- Back half of a car key fob. It carries the circuit board and closes a rubber seal.
- Datum: back at z = 0, seam at z = 6, y toward the wide end.
- Seam outline: R8 at (±9.5, 16.5), R10 at (±3.5, -15.5), joined by R52 sides and R38 and R23 ends.
- Front shell: inner face 1.5 inside the outline. Seven sockets, 7.4 wide and 0.25 deep, around z = 7: y = -22, -5 and 13 each side, and the wide end's middle.
- Board: underside z = 5.8, 1 thick, edge 0.35 inside the seal's centre line, 2.0 holes at (±11, 0.5), key load at (-7.3, -3.7).
- Seal: 1.4 wide, centred on R4.2 at (±9.5, 16.5) and R4 at (±7.2, -13), joined by R48.2, R34.2 and R100. Free tip z = 2.4, squeeze 0.6, which pushes the shells apart with about 35 N.
- Cell: Ø20 at (0, 10), z 2.6 to 5.8. Its clip reaches radius 10.3 at the -y side and 102° round from there each way, and z = 1.3 near (0, 11). Its foot, 6 wide, lies under the board as far as y = -2.45, at z 5.5 to 5.8.
- Ring slot 7.5 x 3.6 at (0, -21.5), 50 N tug.
- Opens with a 1.35 mm coin. 1 m drops.
- Slides allowed, no lifters. 500,000 a year.

PC-ABS, injection moulded, takes the drops and gives the rim some spring. The back is 1.5 mm thick and the rim 2.4 mm.

A 1 mm wall inside the seal line rises to z = 5.8 and carries the board's edge. Outside it, a flat groove floor at z = 3.0 gives the seal its 0.6 mm of squeeze. Two 1.8 mm pegs locate the board, and a rib backs it under the key load.

Ribs stop 0.2 mm below the cell and 0.4 mm behind its clip, to catch both in a drop. A pocket 0.3 mm deep clears the clip's lowest point.

Seven barbs point outward, so two slides can form them. They reach 0.3 mm, which fills the 0.25 mm sockets and presses on their floors. The ramps are 25° for closing, and the 50° holding faces let go when a coin is twisted in the 1.5 mm notch. The catch is shallow, so drops must be tested.

The material round the ring slot is solid out to the end. Its outer edge is rounded by 1 mm, but a 50 N tug may still dent it.

The part in FreeCAD (millimetres):

```python
"""Rear shell."""

import FreeCAD as App
import Part
from FreeCAD import Vector
from math import acos, atan2, cos, degrees, hypot, radians, sin, tan

HEAD_X, HEAD_Y, HEAD_CORNER_R, HEAD_R = 9.5, 16.5, 8, 38
TAIL_X, TAIL_Y, TAIL_CORNER_R, TAIL_R = 3.5, -15.5, 10, 23
SIDE_R = 52
BODY_CORNERS = [(TAIL_X, TAIL_Y, TAIL_CORNER_R, SIDE_R), (HEAD_X, HEAD_Y, HEAD_CORNER_R, HEAD_R),
                (-HEAD_X, HEAD_Y, HEAD_CORNER_R, SIDE_R), (-TAIL_X, TAIL_Y, TAIL_CORNER_R, TAIL_R)]
THICK, SEAM_Z, WALL, EDGE_R = 12, 6, 1.5, 4
SKIN_DRAFT, RIB_DRAFT, ROOT_R = 3, 1, 0.3
SPAN, CROWN_DROP, CROWN_R = 42, 2.5, 200  # the back is crowned: it curves across a span wider than the body, and is an arc along it
BACK_APEX_Y, BACK_FLAT = 5, 0.3  # the crown's middle, and the depth cut off it for a flat to lie on
SLOT_Y, SLOT_L, SLOT_W, SLOT_WALL, SLOT_EDGE_R = -21.5, 7.5, 3.6, 1.2, 0.5
REVEAL_H, REVEAL_DEPTH = 0.2, 0.3
NOTCH_FROM_X, NOTCH_TO_Y, NOTCH_H = 5.5, -21, 1.5  # takes a coin 1.35 thick
PANIC_KEY = (-7.3, -3.7)
PLAY = 0.1
LIP_PLAY, LIP_IN, LIP_TOP, LIP_TAPER, LIP_BREAK = 0.05, 2.4, 6.6, 12, 2 * NOTCH_FROM_X
BARB_YS, BARB_W, BARB_T, BARB_LAND, BARB_TOP = (-22, -5, 13), 7, 1.2, 0.2, 7.9
BARB_REACH, BARB_NOSE_R, BARB_RAMP, BARB_CATCH = 0.3, 0.1, 25, 50
BAY_INSET, BAY_TAIL_X, BAY_TAIL_Y, BAY_CORNER_R, BAY_TAIL_R = 3.8, 7.2, -13, 4, 100
BAY_CORNERS = [(BAY_TAIL_X, BAY_TAIL_Y, BAY_CORNER_R, SIDE_R - BAY_INSET),
               *[(x, y, corner - BAY_INSET, side - BAY_INSET) for x, y, corner, side in BODY_CORNERS[1:3]],
               (-BAY_TAIL_X, BAY_TAIL_Y, BAY_CORNER_R, BAY_TAIL_R)]
RIB, BAY_WALL_IN, GROOVE_Z = 1, 0.9, 3
PEG_X, PEG_Y, PEG_D, PEG_TOP, PEG_LEAD = 11, 0.5, 1.8, 6.7, 0.3
PEGS = [(-PEG_X, PEG_Y), (PEG_X, PEG_Y)]
CELL_RIB_X, CELL_RIB_L, CELL_RIB_GAP = 6, 12, 0.2
FENCE_L, FENCE_TOP, FENCE_GAP = 5, 4.6, 0.4
POCKET_SIZE, POCKET_Y, POCKET_DEPTH = (7, 3), 11, 0.3
BOARD_Z = 5.8
CELL_D, CELL_H, CELL_Y = 20, 3.2, 10
STRIP_T = 0.3
ARM_ANGLE = 102


# An outline is a list of arcs, counterclockwise: centre x and y, radius, start angle and turn
def outline(corners):
    """Round corners, joined by tangent arcs."""
    sides = []
    for (x, y, start_r, side_r), (end_x, end_y, end_r, _) in zip(corners, corners[1:] + corners[:1]):
        chord, near, far = hypot(end_x - x, end_y - y), side_r - start_r, side_r - end_r
        turn = acos((chord ** 2 + near ** 2 - far ** 2) / (2 * chord * near))
        to_hub = atan2(end_y - y, end_x - x) + turn
        hub_x, hub_y = x + near * cos(to_hub), y + near * sin(to_hub)
        start, end = degrees(atan2(y - hub_y, x - hub_x)), degrees(atan2(end_y - hub_y, end_x - hub_x))
        sides.append((hub_x, hub_y, side_r, start, (end - start) % 360))
    arcs = []
    for (x, y, corner_r, _), before, after in zip(corners, sides[-1:] + sides[:-1], sides):
        start = before[3] + before[4]
        arcs += [(x, y, corner_r, start, (after[3] - start) % 360), after]
    return arcs


def oblong(size, centre=(0, 0), direction=0):
    length, width = size
    half = (length - width) / 2
    return [(centre[0] + half * cos(radians(end)), centre[1] + half * sin(radians(end)), width / 2, end - 90, 180)
            for end in (direction, direction + 180)]


BODY = outline(BODY_CORNERS)
BAY = outline(BAY_CORNERS)
SLOT = oblong((SLOT_L, SLOT_W), (0, SLOT_Y))


def rim(arcs, growth=0, z=0):
    """An outline's wire, grown all round, with straight lines between arcs that do not meet"""
    paths = [[Vector(x + (r + growth) * cos(radians(a)), y + (r + growth) * sin(radians(a)), z)
              for a in (start, start + turn / 2, start + turn)]
             for x, y, r, start, turn in arcs]
    edges = []
    for before, path in zip(paths[-1:] + paths[:-1], paths):
        if (path[0] - before[2]).Length > 1e-6:
            edges.append(Part.makeLine(before[2], path[0]))
        edges.append(Part.Arc(*path).toShape())
    return Part.Wire(edges)


def drafted(arcs, growth, z0, z1, angle=0):
    """An outline, grown all round and extruded from z0 to z1; it narrows by the angle on its way."""
    if not angle:
        return Part.Face(rim(arcs, growth, z0)).extrude(Vector(0, 0, z1 - z0))
    end_growth = growth - abs(z1 - z0) * tan(radians(angle))
    (low, low_growth), (high, high_growth) = sorted([(z0, growth), (z1, end_growth)])
    bottom, top = rim(arcs, low_growth, low), rim(arcs, high_growth, high)
    faces = [Part.Face(bottom), Part.Face(top)]
    # Arcs rise as cones, lines as planes
    for x, y, r, start, turn in arcs:
        centre, up = Vector(x, y, low), Vector(0, 0, 1)
        cone = Part.makeCone(r + low_growth, r + high_growth, high - low, centre, up, turn)
        cone = cone.rotated(centre, up, start)
        faces += [face for face in cone.Faces if isinstance(face.Surface, Part.Cone)]
    for under, over in zip(bottom.Edges, top.Edges):
        if isinstance(under.Curve, Part.Line):
            (a, b), (d, c) = [[v.Point for v in edge.Vertexes] for edge in (under, over)]
            faces.append(Part.Face(Part.makePolygon([a, b, c, d, a])))
    return Part.makeSolid(Part.makeShell(faces))


def crown(height, apex_y=0):
    """All that lies under a face which is curved both ways."""
    half, edge_z, axis_z = SPAN / 2, height - CROWN_DROP, height - CROWN_R
    left, right = Vector(-half, apex_y, edge_z), Vector(half, apex_y, edge_z)
    arch = Part.BSplineCurve()
    arch.interpolate([left, Vector(0, apex_y, height), right])
    base = Part.makePolygon([right, Vector(half, apex_y, 0), Vector(-half, apex_y, 0), left])
    section = Part.Face(Part.Wire([arch.toShape(), *base.Edges]))
    hub, axis = Vector(0, apex_y, axis_z), Vector(1, 0, 0)
    return section.revolve(hub, axis, 20).rotated(hub, axis, -10)


def dome(height, inset=0, apex_y=0):
    """Half the body, rising from the seam; with an inset, the room inside it."""
    body = drafted(BODY, -inset, SEAM_Z, height + 1, SKIN_DRAFT).common(crown(height - inset, apex_y))
    top = max(body.Faces, key=lambda f: f.CenterOfMass.z)
    return body.makeFillet(EDGE_R - inset, top.Edges)


def back_dome(inset=0):
    return (
        dome(2 * SEAM_Z + BACK_FLAT, inset, BACK_APEX_Y)
        .rotated(Vector(0, 0, SEAM_Z), Vector(0, 1, 0), 180)
        .cut(Part.makeBox(2 * SPAN, 2 * SPAN, THICK, Vector(-SPAN, -SPAN, inset - THICK)))
    )


def rib(length, centre, direction, crest_z, root_z=0):
    """A straight rib"""
    return drafted(oblong((length, RIB), centre, direction), 0, crest_z, root_z, -RIB_DRAFT)


def bay_wall(inset, crest_z, root_z, width=RIB):
    """A wall all round the bay"""
    return drafted(BAY, -inset, crest_z, root_z, -RIB_DRAFT).cut(
        drafted(BAY, -inset - width, crest_z, root_z, RIB_DRAFT))


def slot_boss(to_z):
    """The wall round the ring slot, joined to the end wall"""
    x, r = (SLOT_L - SLOT_W) / 2, SLOT_W / 2 + SLOT_WALL
    tail_y = SLOT_Y - SLOT_L + 2 * SLOT_WALL
    boss = [(x, SLOT_Y, r, 0, 90), (-x, SLOT_Y, r, 90, 90), (-x, tail_y, r, 180, 90), (x, tail_y, r, 270, 90)]
    return drafted(boss, 0, SEAM_Z, to_z, -RIB_DRAFT)


def barbs(root, reach, radius):
    """The barbs; root and reach are measured outward from the front rim's inner face"""
    nose_z = LIP_TOP + reach / tan(radians(BARB_CATCH))
    ramp_z = nose_z + BARB_LAND
    # From the seam upward: neck, holding face, round nose and ramp
    points = [(root, SEAM_Z), (0, LIP_TOP), (reach, nose_z), (reach, ramp_z),
              (reach - (BARB_TOP - ramp_z) * tan(radians(BARB_RAMP)), BARB_TOP),
              (-BARB_T, BARB_TOP), (-BARB_T - PLAY, GROOVE_Z), (WALL - LIP_IN, GROOVE_Z)]
    x, y, r, start, _ = BODY[0]
    outward = Vector(cos(radians(start)), sin(radians(start)), 0)
    points = [Vector(x, y, z) + outward * (r - WALL + out) for out, z in points]
    rounds = []
    for before, corner, after in (points[1:4], points[2:5]):
        back, on = (before - corner).normalize(), (after - corner).normalize()
        half = back.getAngle(on) / 2
        middle = corner + (back + on).normalize() * (radius / sin(half) - radius)
        rounds.append((corner + back * (radius / tan(half)), middle, corner + on * (radius / tan(half))))
    low, high = rounds
    section = Part.Wire([
        *Part.makePolygon([high[2], *points[4:], *points[:2], low[0]]).Edges,
        Part.Arc(*low).toShape(),
        Part.makeLine(low[2], high[0]),
        Part.Arc(*high).toShape(),
    ])
    places = Part.makeBox(BARB_W, SPAN, THICK, Vector(-BARB_W / 2, 0, 0))
    places = places.multiFuse(
        [Part.makeBox(SPAN, BARB_W, THICK, Vector(-SPAN / 2, y - BARB_W / 2, 0)) for y in BARB_YS])
    places = places.cut(Part.makeBox(LIP_BREAK, SPAN, THICK, Vector(-LIP_BREAK / 2, -SPAN, 0)))
    return rim(BODY).makePipeShell([section], True, False).common(places)


def coin_notch():
    """At the right corner of the ring end the rim is cut down as far in as the lip."""
    corner = Vector(NOTCH_FROM_X, NOTCH_TO_Y - SPAN, SEAM_Z - NOTCH_H)
    return Part.makeBox(SPAN, SPAN, NOTCH_H, corner).cut(drafted(BODY, -WALL, 0, THICK))


room = back_dome(WALL).common(drafted(BODY, -LIP_IN, SEAM_Z, 0, RIB_DRAFT))
# The wall that carries the board, and outside it the flat floor of the seal's groove
wall = bay_wall(BAY_WALL_IN, BOARD_Z, 0)
room = room.cut(wall)
roots = [e for e in room.Edges if e.CenterOfMass.z < GROOVE_Z and e.distToShape(wall)[0] < 1e-3]
room = room.makeFillet(ROOT_R, roots)
room = room.cut(drafted(BODY, 0, 0, GROOVE_Z).cut(drafted(BAY, -BAY_WALL_IN, 0, GROOVE_Z)))
# Ribs under the cell catch it in a drop
for x in (-CELL_RIB_X, CELL_RIB_X):
    room = room.cut(rib(CELL_RIB_L, (x, CELL_Y), 90, BOARD_Z - CELL_H - CELL_RIB_GAP))
# Ribs from the wall brace the pegs, and back the board under the panic key
braces = []
for x, y in (*PEGS, PANIC_KEY):
    braces.append(rib(2 * abs(x), (2 * x, y), 0, BOARD_Z))
# Ribs behind the clip's arms and closed end take the cell's blow in a drop on edge
fence = CELL_D / 2 + STRIP_T + FENCE_GAP + FENCE_L / 2
for turn in (-ARM_ANGLE, 0, ARM_ANGLE):
    centre = (fence * sin(radians(turn)), CELL_Y - fence * cos(radians(turn)))
    braces.append(rib(FENCE_L, centre, 90 + turn, FENCE_TOP))
inside = drafted(BAY, -BAY_WALL_IN - RIB / 2, BOARD_Z, 0)
for brace in braces:
    room = room.cut(brace.common(inside))
room = room.cut(slot_boss(0))
# Room for the tip of the clip's finger
room = room.fuse(drafted(oblong(POCKET_SIZE, (0, POCKET_Y)), 0, WALL - POCKET_DEPTH, WALL + POCKET_DEPTH, -45))

# Ring slot
flare = SEAM_Z * tan(radians(SKIN_DRAFT))
slot_x, slot_y = SLOT_L / 2 + flare, SLOT_W / 2 + flare
shell = back_dome().cut(drafted(SLOT, 0, SEAM_Z, 0, -SKIN_DRAFT))
mouth = []
for edge in shell.Edges:
    middle = edge.CenterOfMass
    if abs(middle.x) < slot_x and abs(middle.y - SLOT_Y) < slot_y and 0 < middle.z < SEAM_Z / 2:
        mouth.append(edge)
shell = shell.makeFillet(2 * SLOT_EDGE_R, mouth).cut(room)
# The seam's fine groove, which widens into the coin notch
shell = shell.cut(drafted(BODY, WALL, SEAM_Z - REVEAL_H, SEAM_Z).cut(drafted(BODY, -REVEAL_DEPTH, 0, THICK)))
shell = shell.cut(coin_notch())
# Locating lip, broken at the ring slot
lip = (
    drafted(BODY, -WALL - LIP_PLAY, SEAM_Z, LIP_TOP, LIP_TAPER)
    .cut(drafted(BODY, -LIP_IN, SEAM_Z, LIP_TOP))
    .cut(Part.makeBox(LIP_BREAK, 2 * SLOT_W, 2 * THICK, Vector(-LIP_BREAK / 2, SLOT_Y - SLOT_W, -THICK)))
)
shell = shell.fuse(lip)
# Both shells' walls spring to let a barb pass
shell = shell.fuse(barbs(-LIP_PLAY, BARB_REACH, BARB_NOSE_R))
# Two pegs locate the board
neck_z = PEG_TOP - PEG_LEAD
profile = [(0, WALL), (PEG_D / 2 + (neck_z - WALL) * tan(radians(RIB_DRAFT)), WALL), (PEG_D / 2, neck_z),
           (PEG_D / 2 - PEG_LEAD, PEG_TOP), (0, PEG_TOP), (0, WALL)]
peg = Part.Face(Part.makePolygon([Vector(x, 0, z) for x, z in profile]))
peg = peg.revolve(Vector(0, 0, 0), Vector(0, 0, 1), 360)
for x, y in PEGS:
    shell = shell.fuse(peg.translated(Vector(x, y, 0)))

result = shell.removeSplitter()
Part.show(result)
```
